- Joins a gripper's push rod to its two jaws. It slides with the rod, and both jaws pivot on it. It works in sea water.
- Datum: the shoulder on the rod's axis where its tip begins.
- Rod tip: 9 mm diameter, 17 mm long, cross-drilled 4 mm at 8 mm ahead for a dowel 24 mm long.
- Jaw pins: 6 mm, parallel to the dowel, 14 mm ahead and 9.5 mm to each side.
- Jaw plates: inner faces 30 mm apart along the pins; they swing past the crosshead.
- Link pins, 6 mm, sweep outboard at 18.7 mm from each jaw pin.
- Palm: its face is 5 mm behind the datum, and the rod draws in 3.85 mm.
- Load: 2,000 N push or pull at most.
- 40 a year.

The rod's 2,000 N enters by one dowel and leaves by two jaw pins. All the cross holes are parallel, so the piece is a plain profile milled from 6061-T6 and reamed in one setting. Only the rod's hole comes from the end.

It is 29.6 mm thick, which leaves 0.2 mm to each jaw plate. That length gives the pins broad bearing: 1,000 / (6 × 29.6) = 5.6 MPa at each jaw. The dowel bears on about 15 mm: 2,000 / (4 × 15) = 33 MPa.

The base lies at the rod's shoulder, so 1.15 mm stays free when the rod is fully in. From 24 mm there the outline widens to 31 mm round the jaw pins, with 3 mm of metal outside them. Between a jaw pin and the rod 2 mm remains. The jaw pins thus pass beside the rod's tip instead of beyond it, which keeps the gripper short.

The model, in build123d:

```python
"""Crosshead. z runs ahead along the rod's axis, and the datum, the rod's shoulder, is at z = 73. The pins lie along y."""

from collections import namedtuple
from build123d import *

Y = Vector(0, 1, 0)
Z = Vector(0, 0, 1)
SIDES = (1, -1)  # the jaw pins' sides, +x and -x
Drilling = namedtuple("Drilling", "kind at way d deep pitch sink blind", defaults=(0, 0, False))


def reamed(at, way, d, deep, blind=False):
    return Drilling("ream", Vector(at), Vector(way), d, deep, blind=blind)


def pilot_of(hole):
    """Diameter and full depth of the drill that goes ahead of a tap or reamer."""
    if hole.kind == "tap":
        return round(hole.d - hole.pitch + 0.01, 1), hole.deep + 2 * hole.pitch
    return (hole.d - 0.2, hole.deep + 0.8) if hole.kind == "ream" else (hole.d, hole.deep)


JAW_HALF = 20
JAW_T = 5
PIN_D = 6
JAW_PIN = (9.5, 87)
CROSSHEAD_Z, CROSSHEAD_HALF = 73, JAW_HALF - JAW_T - 0.2
CROSSHEAD_OUTLINE = [(-12, CROSSHEAD_Z, 2), (12, CROSSHEAD_Z, 2), (15.5, 82, 3), (15.5, 93, 5), (-15.5, 93, 5), (-15.5, 82, 3)]
ROD_TIP_D = 9
ROD_PIN_Z = CROSSHEAD_Z + 8
ROD_PIN_D = 4
CROSSHEAD_HOLES = ([reamed((s * JAW_PIN[0], CROSSHEAD_HALF, JAW_PIN[1]), -Y, PIN_D, 2 * CROSSHEAD_HALF) for s in SIDES]
                   + [reamed((0, CROSSHEAD_HALF, ROD_PIN_Z), -Y, ROD_PIN_D, 2 * CROSSHEAD_HALF), reamed((0, 0, CROSSHEAD_Z), Z, ROD_TIP_D, 20)])


def frame(origin, z_dir=Z, x_dir=None):
    return Location(Plane(Vector(origin), x_dir=x_dir, z_dir=z_dir))


def outline(corners, plane=Plane.XY):
    """A plate's outline, with its corner radii."""
    with BuildSketch() as sketch:
        with BuildLine():
            Polyline(*[c[:2] for c in corners], close=True)
        make_face()
        for x, y, r in (c for c in corners if len(c) > 2):
            fillet(sketch.vertices().sort_by_distance((x, y, 0))[0], r)
    face = sketch.face()
    return plane * (face if face.normal_at().Z > 0 else -face)


def chamfered(corners):
    """A turned section's corners as (radius, z), with its chamfers cut."""
    spots, points = [Vector(c[0] / 2, c[1]) for c in corners], []
    for k, (corner, spot) in enumerate(zip(corners, spots)):
        points += [spot + (other - spot).normalized() * corner[2] for other in (spots[k - 1], spots[(k + 1) % len(spots)])] if len(corner) > 2 else [spot]
    return points


def half_section(corners):
    with BuildSketch(Plane.XZ) as sketch:
        with BuildLine():
            Polyline(*chamfered(corners), close=True)
        make_face()
    return sketch.sketch


def hole_shapes(holes):
    """What drills, countersinks, reamers and taps take out."""
    shapes = []
    for hole in holes:
        corners = [(0, 0), (hole.sink, 0), (hole.d, (hole.sink - hole.d) / 2)] if hole.sink else [(0, 0), (hole.d, 0)]
        corners.append((hole.d, hole.deep))
        core, deep = pilot_of(hole) if hole.blind else (hole.d, hole.deep)
        if core < hole.d:
            corners += [(core, hole.deep), (core, deep)]
        corners.append((0, deep + 0.3 * core * (hole.blind and hole.kind != "flat" and core < 20)))
        shapes.append(frame(hole.at, hole.way) * Solid.revolve(half_section(corners).face(), 360, Axis.Z))
    return shapes


corners = CROSSHEAD_OUTLINE
thick = 2 * CROSSHEAD_HALF
holes = CROSSHEAD_HOLES
plane = Plane.XZ

with BuildPart() as piece:
    extrude(outline(corners, plane), thick / 2, both=True)
    add(hole_shapes(holes), mode=Mode.SUBTRACT)

result = piece.part
```
